- Hand-driven input of a 72:1 rotary table; it must hold the table when the hand lets go.
- Datum: middle of the worm, 0; positive towards the hand.
- Wheel: 72 hard teeth, module 0.6, 20° flanks, 8 mm wide, axis 27.6 mm away. It pushes 510 N along the shaft, either way.
- Pocket round the worm: 7.5 mm radius, ending at −10.
- Sleeve: 10 mm bore, thrust faces at 18 (inner) and 60 (outer). End play 0.01 mm, set by a 2 mm washer and an M10 x 1 lock nut 11.4 mm high.
- A spring seat, 8 mm bore and 2 mm thick, needs a shoulder at 74.5.
- Handwheel: 8 mm bore from 76.5 to 93.5, DIN 6885 key 2 x 2 x 8, M4 end screw with washer.
- Greased; 2,000 a year.

To hold the table, the lead angle must stay under the friction angle, about 5.7° when greased. The wheel and centre distance leave a 12 mm pitch diameter, and one start gives 2.9°.

The worm is 16 mm long, cut in one piece with the shaft. A 10 mm neck beside it lets the tool run out. The journal bears from 19 mm, past a 9.5 mm relief. The bending there is 510 N x 6 mm + 186 N x 19 mm = 6.6 N m, or 78 MPa in the relief, which is low, so the worm needs no bearing at its far end. A 14 mm collar takes thrust on the sleeve's inner face; the nut takes it on the outer. Grinding can't leave a sharp corner between collar and journal: a wheel's radius of 0.2 mm would hold the sleeve's square edge off the collar, since the journal has only 0.02 mm of play a side. So the journal has its relief against the collar, 9.5 mm in diameter and 1 mm wide, with 0.2 mm radii in its corners; the wheel runs out there without touching the collar.

The journal is 9.96 mm, with a 9 mm waist that stores grease. The handwheel's seat is 7.98 mm and ends at 93, 0.5 mm short, so that the end screw clamps the wheel. A small relief lets the spring seat lie flat on its shoulder.

The shaft is 42CrMo4, turned, nitrided at worm and journal to match the wheel, then ground.

The part in build123d (millimetres):

```python
"""Worm shaft."""

from math import pi, radians, tan
from build123d import *

RUN = 0.04  # play of a running fit, off the shaft
SLIP = 0.02  # play of a locating fit
END_PLAY = 0.01  # of the worm, as set by its nut
EDGE = 0.5
MODULE = 0.6
FLANK = 20
BACKLASH = 0.01
WORM_PD = 12
WORM_HALF = 8
WORM_EDGE = 1.5
WORM_PHASE = 0.28
LEAD = pi * MODULE
WORM_D, WORM_ROOT = WORM_PD + 2 * MODULE, WORM_PD - 2.5 * MODULE
WORM_FLOOR = LEAD / 2 + BACKLASH - 2.5 * MODULE * tan(radians(FLANK))
SLEEVE_FROM = 18
SHAFT_D, FLANGE_D, FLANGE_FROM, FLANGE_TO = 10, 14, 14, SLEEVE_FROM - END_PLAY
STORE_D, STORE_FROM, STORE_TO = 9, 33, 45  # a waist in the journal stores its grease
THREAD_TO = 74.5
SEAT_D = 8
SHAFT_TO = 93
RELIEF_D, RELIEF_W = 7.6, 0.8  # lets the spring seat lie flat on the shaft's shoulder
RUNOUT_D, RUNOUT_W, RUNOUT_R = 9.5, 1, 0.2  # the journal's grinding wheel runs out here, clear of the collar
KEY_W = 2
KEY_L = 8
KEY_AT = 81
KEY_SINK = 1.2
PITCH = {3: 0.5, 4: 0.7, 5: 0.8, 6: 1, 8: 1.25}  # ISO metric coarse


def chamfered(corners):
    """The (diameter, z) points of a profile; a third number on a corner chamfers it."""
    places, points = [Vector(c[0] / 2, c[1]) for c in corners], []
    for i, (corner, place) in enumerate(zip(corners, places)):
        neighbours = places[i - 1], places[(i + 1) % len(places)]
        points += [place + (n - place).normalized() * corner[2] for n in neighbours] if len(corner) > 2 else [place]
    return [(2 * p.X, p.Y) for p in points]


def section(*corners):
    """The half section of a round piece."""
    with BuildSketch(Plane.XZ, mode=Mode.PRIVATE) as half:
        Polygon(*[(d / 2, z) for d, z in chamfered(corners)], align=None)
    return half.sketch


def ring(bore, d, height):
    with BuildPart(mode=Mode.PRIVATE) as part:
        revolve(section((bore, 0), (d, 0), (d, height), (bore, height)))
    return part.part


def drilled(d, depth, tap=0, thread=0):
    """What a 118 degree drill, and a tap after it, take away below z = 0."""
    mouth = [(tap, 0), (tap, -thread), (d, -thread)] if tap else [(d, 0)]
    with BuildPart(mode=Mode.PRIVATE) as hole:
        revolve(section((0, 0), *mouth, (d, -depth), (0, -depth - 0.3 * d)))
    return hole.part


def tapped(at, along, d, thread, depth):
    return Plane(origin=at, z_dir=-Vector(along)) * drilled(round(d - PITCH[d], 1), depth, d, thread)


SHAFT_TAP = (Vector(0, 0, SHAFT_TO), (0, 0, -1), 4, 7.5, 9.5)
WORM_END = [(0, -WORM_HALF), (WORM_D, -WORM_HALF, WORM_EDGE), (WORM_D, WORM_HALF, WORM_EDGE), (SHAFT_D, WORM_HALF),
            (SHAFT_D, FLANGE_FROM), (FLANGE_D, FLANGE_FROM)]
CRANK_END = [(0, SHAFT_TO), (SEAT_D - SLIP, SHAFT_TO, EDGE), (SEAT_D - SLIP, THREAD_TO), (SHAFT_D - RUN, THREAD_TO, EDGE),
             (SHAFT_D - RUN, FLANGE_TO), (FLANGE_D, FLANGE_TO)]

with BuildPart() as groove:
    with BuildSketch(Plane.XZ):
        with Locations((WORM_ROOT / 2, 0)):
            depth = 3 * MODULE
            mouth = WORM_FLOOR / 2 + depth * tan(radians(FLANK))
            Polygon((0, -WORM_FLOOR / 2), (depth, -mouth), (depth, mouth), (0, WORM_FLOOR / 2), align=None)
    sweep(path=Edge.make_helix(LEAD, LEAD, WORM_PD / 2), is_frenet=True)
with BuildPart() as shaft:
    revolve(section(*WORM_END, *CRANK_END[::-1]).rotate(Axis.Z, 90))
    with Locations((0, 0, THREAD_TO)):
        add(ring(RELIEF_D, SHAFT_D, RELIEF_W), mode=Mode.SUBTRACT)
    with BuildSketch(Plane.XZ) as runout:
        with Locations((RUNOUT_D / 2, FLANGE_TO)):
            Rectangle(SHAFT_D - RUNOUT_D, RUNOUT_W, align=(Align.MIN, Align.MIN))
        fillet(runout.vertices().group_by(Axis.X)[0], RUNOUT_R)
    revolve(mode=Mode.SUBTRACT)
    with Locations((0, 0, STORE_FROM)):
        add(ring(STORE_D, SHAFT_D, STORE_TO - STORE_FROM), mode=Mode.SUBTRACT)
    for turn in range(-5, 5):
        with Locations((0, 0, WORM_PHASE + turn * LEAD)):
            add(groove.part, mode=Mode.SUBTRACT)
    with BuildSketch(Plane.YZ.offset(SEAT_D / 2 - KEY_SINK)):
        with Locations((0, KEY_AT)):
            SlotOverall(KEY_L, KEY_W, rotation=90)
    extrude(amount=KEY_W, mode=Mode.SUBTRACT)
    add(tapped(*SHAFT_TAP), mode=Mode.SUBTRACT)

result = shaft.part
```
